Please design the small gear that links the stages of a microscope's fine focus. They step down 13:40 between two axes 13.25 mm apart, with module 0.5 and 20° teeth.

Each piece turns freely, one on a fixed 3.00 mm hardened pin and one on a ground 2.98 mm shaft. It carries a brass wheel of 40 teeth, 5.00 mm bore and 3 mm width, which must turn with it, and drives the next wheel of the same size.

Measured from the neighbour at its inner end:

- driven wheel: 0.5 to 3.5 mm on the shaft, 0.6 to 3.6 mm on the pin
- carried wheel: 4.1 to 7.1 mm
- next neighbour: 7.3 mm

A coarse knob forced with 2 N m loads the worst tooth with 2,000 × 13/40 / 10 mm = 65 N. In use the greased teeth always bear on the same flank. Quantity: 6,000 a year.

The ratio and the axis distance call for 13 teeth. They are 4 mm wide, so they cover the 3 mm wheel in both places, with end play. At the forced stop a tooth sees 65 / (3 × 0.5 × 0.26) = 167 MPa. Free-cutting steel bears that without heat treatment and turns and hobs cleanly.

Behind the teeth a hub of 5.02 mm runs on for 3 mm. The brass wheel is pressed on it with 0.02 mm of interference and stops against the ends of the teeth. The hub is thinner than the 5.25 mm root circle, so the hob runs out over it.

The 3.03 mm bore has 0.03 or 0.05 mm of play under the teeth. The pressed wheel narrows it by about 0.008 mm in the hub, which leaves 0.022 or 0.042 mm there. It still runs freely on either axis, so one piece serves both.  At 7 mm overall, 0.3 mm of end play remains. The teeth are thinned by 0.06 mm; this play does no harm, as the load stays on one flank.

CAD program (build123d, mm):

```python
"""Cluster pinion. z = 0 is its own inner end, 0.1 mm outward from the neighbour there; the hub points outward."""

from math import acos, cos, degrees, pi, radians, sin, tan
from typing import NamedTuple
from build123d import *

Z = Vector(0, 0, 1)
CUT = Mode.SUBTRACT
GEAR_GRIP = 0.02


class Drill(NamedTuple):
    """A hole. With a pitch it is tapped to its depth, and the core hole goes three pitches further."""
    at: Vector
    along: Vector
    d: float
    depth: float
    pitch: float = 0
    sink: float = 0
    fit: bool = False
    flat: bool = False


def holes(places, along, d, depth, **how):
    return [Drill(Vector(p), along, d, depth, **how) for p in places]


def polar(r, angle, *z):
    return (r * cos(radians(angle)), r * sin(radians(angle)), *z)


RACK_MODULE = 0.6
PINION_TEETH = 24
MODULE, SMALL, LARGE, BACKLASH = 0.5, 13, 40, 0.06  # four stages give 89.6 to 1
GEARS = {"pinion": (RACK_MODULE, PINION_TEETH, 12, 10), "output": (MODULE, LARGE, 3.2, 9.5), "input": (MODULE, SMALL, 4, 3),  # module, teeth, width, bore
         "cluster pinion": (MODULE, SMALL, 4, 3.03), "long pinion": (MODULE, SMALL, 6.7, 3.03), "cluster wheel": (MODULE, LARGE, 3, 5)}
CLUSTER_HUB = (GEARS["cluster wheel"][3] + GEAR_GRIP, 3)


def outline(points, plane=Plane.XY, inset=0):
    """A face through points. (x, y, r) is a rounded corner; (x, y, xm, ym) is reached by an arc through (xm, ym)."""
    with BuildSketch() as sketch:
        with BuildLine():
            for a, b in zip(points, [*points[1:], points[0]]):
                ThreePointArc(a[:2], b[2:], b[:2]) if len(b) == 4 else Line(a[:2], b[:2])
        make_face()
        for x, y, r in (p for p in points if len(p) == 3):
            fillet(sketch.vertices().sort_by_distance((x, y))[0], r)
        if inset:
            offset(amount=-inset, kind=Kind.INTERSECTION)
    face = sketch.face()
    return plane * (face if face.normal_at().Z > 0 else -face)


def rod(at, along, d, length):
    return Solid.make_cylinder(d / 2, length, Plane(at, z_dir=along))


def drill(drills):
    """Cuts the holes from the piece that is being built."""
    for h in drills:
        add(rod(h.at, h.along, h.d, h.depth), mode=CUT)
        if h.pitch:
            add(rod(h.at, h.along, round(h.d - h.pitch, 1), h.depth + 3 * h.pitch), mode=CUT)
        if h.sink:
            add(Solid.make_cone(h.sink / 2, h.d / 2, (h.sink - h.d) / 2, Plane(h.at, z_dir=h.along)), mode=CUT)


def gear(module, teeth, turn=0):
    """Involute teeth of 20 degrees, the first on +x."""
    r, angle = module * teeth / 2, radians(20)
    base, root, tip = r * cos(angle), r - 1.25 * module, r + module
    involute = lambda a: tan(a) - a
    half = lambda q: degrees((pi * module / 2 - BACKLASH) / (2 * r) + involute(angle) - involute(acos(min(base / q, 1))))
    points = []
    for k in range(teeth):
        at = lambda q, way: polar(q, (k + turn) * 360 / teeth + way * half(q))
        foot = max(root, base)
        points += [at(root, -1)] * (foot > root) + [at(foot, -1), (*at(tip, -1), *at(r, -1)), at(tip, 1), (*at(foot, 1), *at(r, 1))] + [at(root, 1)] * (foot > root)
    return outline(points)


def make_gear(name, drills=()):
    module, teeth, width, bore = GEARS[name]
    with BuildPart() as part:
        extrude(gear(module, teeth), width)
        drill([*holes([(0, 0, 0)], Z, bore, width), *drills])
    return part.part


def tube(d, bore, length):
    with BuildPart() as part:
        add(rod((0, 0, 0), Z, d, length))
        if bore:
            add(rod((0, 0, 0), Z, bore, length), mode=CUT)
    return part.part


name = "cluster pinion"
stub = 0

*_, width, bore = GEARS[name]
with BuildPart() as part:
    add([Pos(0, 0, stub) * make_gear(name), tube(CLUSTER_HUB[0], bore, stub + width + CLUSTER_HUB[1])])

result = part.part
```
